A drop-out fuse tube hangs from a hinged contact. This part joins them at a knee that folds when the fuse melts. Coordinates are in mm from the tube's axis: x toward its lower end, z away from the insulator.

- Grip the 30 mm glass-epoxy tube without piercing it; position and angle are set at assembly.
- Knee: a 5 mm pin across (0, -46), through contact arms 13.2 mm apart.
- Stop the contact's 5 mm cross pin at (22.2, -50.5) straight and (17.0, -61.0) folded.
- A spring 17 mm across sits round the knee pin on an 8 mm long spacer. One leg needs an 8 mm round anchor at (0, -25).
- The contact's 20 mm barrel starts at (37.4, -49.3). Below z = -46, stay within 27 mm of the knee.
- Loads: 200 N at the knee; 150 N on the straight stop.
- Twenty years outdoors; 20,000 a year.

The tube may not be drilled and its position is set at assembly, so I clamp it. One 2 mm strip is folded over the top and wrapped round both sides, ending in two cheeks.

- **Clamp:** an M8 bolt at (0, -25) crosses the 8 mm slit and draws the strip tight. It is also the spring's anchor. The slit takes the spacer and spring.
- **Wrap:** each side covers 100° and runs out in short flats, so it has no undercut and forms in one stroke. The 36 mm width resists tipping by 200 N x 46 mm = 9.2 N·m.
- **Knee:** the cheeks measure 12 mm outside, leaving 0.6 mm each side in the arms. The 5.3 mm holes see 200 N / (2 x 2 x 5 mm²) = 10 MPa.
- **Stops:** a notch in each cheek has two faces, each one pin radius from the pin's centre at its end position. They are cut with the outline and need no extra part.

It is stamped in soft DC01, because the bends at the top fold and the slit have only 1 mm inside radius, then hot-dip galvanised for outdoors.

The part in build123d (millimetres):

```python
"""Lower collar."""

from math import atan2, cos, degrees, hypot, radians, sin, tan
from build123d import *

HOLE_M8 = 9
TRUNNION_AT = (186, 0, 138)
TOGGLE_L = 37.5
TOGGLE_TILT = 24.5
ARM_R = 7.5
STOP_AT = (-15, -2.5)
PIN_D = 5
PIN_PLAY = 0.3
TUBE_D = 30
TUBE_TILT = 19.5
COLLAR_W = 36
COLLAR_T = 2
COLLAR_R = 1
CHEEK_GAP = 8
COLLAR_BOLT_Z = -25
COLLAR_WRAP = 100  # each side is wrapped in one stroke and runs out in short flats
LUG_TOP = 26
KNEE_AT = (0, -46)
FOLD = 30
TOGGLE = Pos(TRUNNION_AT) * Rot(0, TOGGLE_TILT, 0)
KNEE = TOGGLE * Pos(-TOGGLE_L, 0, 0) * Rot(0, TUBE_TILT - TOGGLE_TILT, 0)


def at(frame, x=0, z=0, y=0):
    return (frame * Pos(x, y, z)).position


def xz(frame, x=0, z=0):
    return at(frame, x, z).X, at(frame, x, z).Z


def polar(start, length, angle):
    return start[0] + length * cos(radians(angle)), start[1] + length * sin(radians(angle))


def rounded(*corners):
    """A polygon; a third number on a corner is its radius."""
    with BuildSketch() as sketch:
        Polygon(*[c[:2] for c in corners], align=None)
        for x, y, radius in (c for c in corners if len(c) == 3):
            fillet(sketch.vertices().sort_by_distance((x, y, 0))[0], radius)
    return sketch.sketch


def strip(points, radii, t, shift=0):
    """The edge view of bent strip, from a line and its bend radii; shift moves it to the line's left."""
    with BuildLine() as path:
        FilletPolyline(*points, radius=radii)
    with BuildSketch() as sketch:
        for edge in path.wire().order_edges():
            left, right = [[edge @ u + (edge % u).rotate(Axis.Z, 90) * (shift + s * t / 2) for u in (0, 0.5, 1)] for s in (1, -1)]
            with BuildLine():
                for side in (left, right):
                    Line(side[0], side[2]) if edge.geom_type == GeomType.LINE else ThreePointArc(*side)
                Line(left[0], right[0])
                Line(left[2], right[2])
            make_face()
    return sketch.sketch


def collar(top, cheek, holes):
    """One strip, folded at the top and wrapped round the tube; a bolt across the open slit draws it tight."""
    side, wrap, tight = COLLAR_W / 2, (TUBE_D + COLLAR_T) / 2, COLLAR_R + COLLAR_T / 2
    apex, slope = wrap / cos(radians(COLLAR_WRAP / 2)), tan(radians(COLLAR_WRAP / 2))
    slit = (CHEEK_GAP + COLLAR_T) / 2
    half = [(slit, -3 * TUBE_D), (slit, (slit - apex) / slope), (apex, 0), (slit, (apex - slit) / slope), (slit, top - COLLAR_T / 2)]
    radii = [tight, wrap, tight, tight]
    with BuildPart() as part:
        with BuildSketch(Plane.YZ):
            add(strip(half + [(-y, z) for y, z in half[::-1]], radii + radii[::-1], COLLAR_T))
        extrude(amount=COLLAR_W, both=True)
        with BuildSketch(Plane.XZ):
            add(rounded((side, top + 1), (-side, top + 1), *cheek))
            for centre, d in [((0, COLLAR_BOLT_Z), HOLE_M8), *holes]:
                with Locations(centre):
                    Circle(d / 2, mode=Mode.SUBTRACT)
        extrude(amount=TUBE_D, both=True, mode=Mode.INTERSECT)
    return part.part


side, (x, z) = COLLAR_W / 2, xz(KNEE.inverse() * TOGGLE, *STOP_AT)

def jaw(fold, out, aside, radius):
    angle = degrees(atan2(z, x)) - fold
    return *polar(polar(KNEE_AT, hypot(x, z) + out, angle), aside * PIN_D / 2, angle + 90), radius

# two jaws meet the stop pin, with the knee folded and straight
jaws = [jaw(FOLD, 1, -4, 4), jaw(FOLD, 3, -1, 1), jaw(FOLD, -4, -1, 1.5), jaw(0, -4, 1, 1.5), jaw(0, 3.5, 1, 1), jaw(0, 3, 4.5, 3)]
cheek = [(-side, -20, 5), (-6, KNEE_AT[1] - ARM_R, 7), *jaws, (side, KNEE_AT[1] + 11, 3)]

result = collar(LUG_TOP, cheek, [(KNEE_AT, PIN_D + PIN_PLAY)])
```
